Between a robot's forearm motor and the wheel that turns the forearm lies a countershaft. It is driven by a large gear and drives the wheel at 7.2:1.

In mm from one end of the shaft:
- Taper roller bearings, 20 bore and 15.25 wide, at 0 to 15.25 and 112 to 127.25
- Driving gear: hub bore 28, from 15.5 to 54, key 8 × 7 × 32
- Driven wheel: module 2.5, 108 teeth, shift −0.4, teeth from 58 to 106; centre distance 153.75
- Torque 146 N m rated, 333 at peak, both ways
- Centres are fixed; backlash in the mesh 0.07 in all
- Runs in oil; 400 a year

The ratio gives 15 teeth. With a shift of +0.4 their root circle is only 33.25 mm. A separate pinion on a 28 mm shaft would keep 2.6 mm under its teeth, less than its keyway's depth, so pinion and shaft are one piece.

At peak the teeth carry 333 / 0.01875 = 17.8 kN. That calls for 16MnCr5, hobbed and case-hardened. Hardening distorts, and 0.07 mm of backlash on fixed centres leaves no room for it, so flanks and all three seats are ground last.

The teeth are 52 mm long and overlap the wheel by 2 at each end. The collars beside them, 33 and 27 mm, lie below the root circle, so hob and grinding wheel run clear.

The gear seat is 0.04 over its bore, and the hub stops against the 33 mm collar.

The model, in build123d:

```python
"""Countershaft, along z. The end from which the brief measures lies at z = 152."""

import math
from collections import namedtuple
from build123d import *

LEAD_IN = 0.8
TIGHT = 0.04  # a pressed shaft is so much over its hole
K5 = 0.01  # a pressed bearing's seat is so much over its bore
BACKLASH = 0.06  # of the module, off each tooth
GROUND_BACKLASH = 0.07  # in all, in the mesh with the wheel, whose flanks are ground after hardening
CENTRE = (0, 0)
KEY = {19: (6, 2.8), 20: (6, 2.8), 28: (8, 3.3), 32: (10, 3.3)}  # DIN 6885: width, depth in the hub
Ring = namedtuple("Ring", "bore outer width")
Gear = namedtuple("Gear", "module teeth width shift backlash", defaults=(0, BACKLASH))
COUNTER_BEARING = Ring(20, 47, 15.25)
COUNTER_PINION = Gear(2.5, 15, 52, 0.4, GROUND_BACKLASH / 5)
WHEEL_4_X = 210
COUNTER_GEAR_X = 170
COUNTER_SEAT = 28
COUNTER_FLOOR, COUNTER_HUB, COVER_BOSSES = 152, (46, 36), 264
Turned = namedtuple("Turned", "start outside inside", defaults=((),))  # z of the lower end, then steps of (diameter, z where it ends)


def sign(side):
    return 1 if side[0] == "+" else -1


def point(side, level, spot=CENTRE):
    k = "XYZ".index(side[-1])
    return Vector(*spot[:k], level, *spot[k:2])


def on(side, level, spot=CENTRE, turn=0):
    """The place on a face, with z pointing out of it."""
    across = (0, 1, 0) if side[-1] == "X" else (1, 0, 0)
    return Plane(point(side, level, spot), across, point(side, sign(side))).location * Rot(0, 0, turn)


def polar(radius, angle, at=CENTRE):
    return at[0] + radius * math.cos(math.radians(angle)), at[1] + radius * math.sin(math.radians(angle))


def sketch_on(plane, points):
    """A closed outline; a third number rounds that corner."""
    with BuildSketch(plane) as sketch:
        area = sum(p[0] * q[1] - q[0] * p[1] for p, q in zip(points, points[1:] + points[:1]))
        Polygon(*[p[:2] for p in (points if area > 0 else points[::-1])], align=None)
        for u, v, radius in (p for p in points if len(p) > 2):
            fillet(sketch.vertices().sort_by_distance((u, v, 0))[0], radius)
    return sketch.sketch


def revolved(profile, axis="Z", at=CENTRE, mode=Mode.ADD):
    """Revolves a profile of (radius, level) about an axis through that spot."""
    plane = Plane(on("+" + axis, 0, at))
    revolve(sketch_on(Plane(plane.origin, plane.x_dir, -plane.y_dir), profile), Axis(plane.origin, plane.z_dir), mode=mode)


def profile_of(shape):
    """The half section of a turned piece, with a lead-in on each outside corner but those of a circlip's groove."""
    def run(steps):
        return [(d / 2, z) for (d, end), start in zip(steps, [shape.start] + [s[1] for s in steps]) for z in (start, end)]

    points, out = run(shape.outside) + run(shape.inside or [(0, shape.outside[-1][1])])[::-1], []
    sharp = [z for way, steps in ((1, shape.outside), (-1, shape.inside))
             for (d0, z0), (d, z1), (d1, _) in zip(steps, steps[1:], steps[2:]) if d0 == d1 and way * (d0 - d) > 0 for z in (z0, z1)]
    for before, p, after in zip(points[-1:] + points, points, points[1:] + points[:1]):
        a, b = Vector(p) - Vector(before), Vector(after) - Vector(p)
        size = min(LEAD_IN, 0.4 * a.length, 0.4 * b.length)
        broken = p[0] > 0 and a.cross(b).Z > 0 and p[1] not in sharp
        out += [tuple(Vector(p) + way.normalized() * size)[:2] for way in (-a, b)] if broken else [p]
    return out


def tip_d(gear):
    return gear.module * (gear.teeth + 2 + 2 * gear.shift)


def tooth_gaps(gear, level):
    """All that lies outside the involute teeth of 20 degrees; one tooth stands on +x."""
    pitch = gear.module * gear.teeth / 2
    base, root, tip = pitch * math.cos(math.radians(20)), pitch + (gear.shift - 1.25) * gear.module, pitch + (gear.shift + 1.1) * gear.module
    thickness = gear.module * (math.pi / 2 + 2 * gear.shift * math.tan(math.radians(20)) - gear.backlash)

    def involute(radius):
        angle = math.acos(min(base / radius, 1))
        return math.tan(angle) - angle

    def flank(radius, way):
        half = thickness / (2 * pitch) + involute(pitch) - involute(radius)
        return polar(radius, way * (180 / gear.teeth - math.degrees(half)))

    foot = max(base, root)
    with BuildSketch(mode=Mode.PRIVATE) as gap:
        with BuildLine():
            for way in (1, -1):
                ThreePointArc(*[flank(radius, way) for radius in (foot, (foot + tip) / 2, tip)])
                if foot > root:
                    Line(flank(root, way), flank(foot, way))
            Line(flank(root, -1), flank(root, 1))
            Polyline(flank(tip, -1), (tip + gear.module, 0), flank(tip, 1))
        make_face()
    with BuildSketch(Plane.XY.offset(level)) as gaps:
        with PolarLocations(0, gear.teeth, 180 / gear.teeth):
            add(gap.sketch)
    return gaps.sketch


COUNTER_PINION_X = WHEEL_4_X - 2
COUNTER_KEY = (32, 7, 4)  # DIN 6885: length, height, depth in the shaft
COUNTER_SHOULDER = COUNTER_FLOOR + COUNTER_BEARING.width
COUNTERSHAFT = Turned(COUNTER_FLOOR, [
    (COUNTER_BEARING.bore + K5, COUNTER_SHOULDER), (COUNTER_SEAT + TIGHT, COUNTER_GEAR_X + COUNTER_HUB[1]), (33, COUNTER_PINION_X),
    (tip_d(COUNTER_PINION), COUNTER_PINION_X + COUNTER_PINION.width), (27, COVER_BOSSES), (COUNTER_BEARING.bore + K5, COVER_BOSSES + COUNTER_BEARING.width)])
COUNTER_KEY_AT = on("+X", COUNTER_SEAT / 2 - COUNTER_KEY[2], (0, COUNTER_GEAR_X + 1 + COUNTER_KEY[0] / 2), 90)

with BuildPart() as shaft:
    revolved(profile_of(COUNTERSHAFT))
    extrude(tooth_gaps(COUNTER_PINION, COUNTER_PINION_X), COUNTER_PINION.width, dir=(0, 0, 1), mode=Mode.SUBTRACT)
    with BuildSketch(COUNTER_KEY_AT):
        SlotOverall(COUNTER_KEY[0], KEY[COUNTER_SEAT][0])
    extrude(amount=COUNTER_KEY[1], mode=Mode.SUBTRACT)

result = shaft.part
```
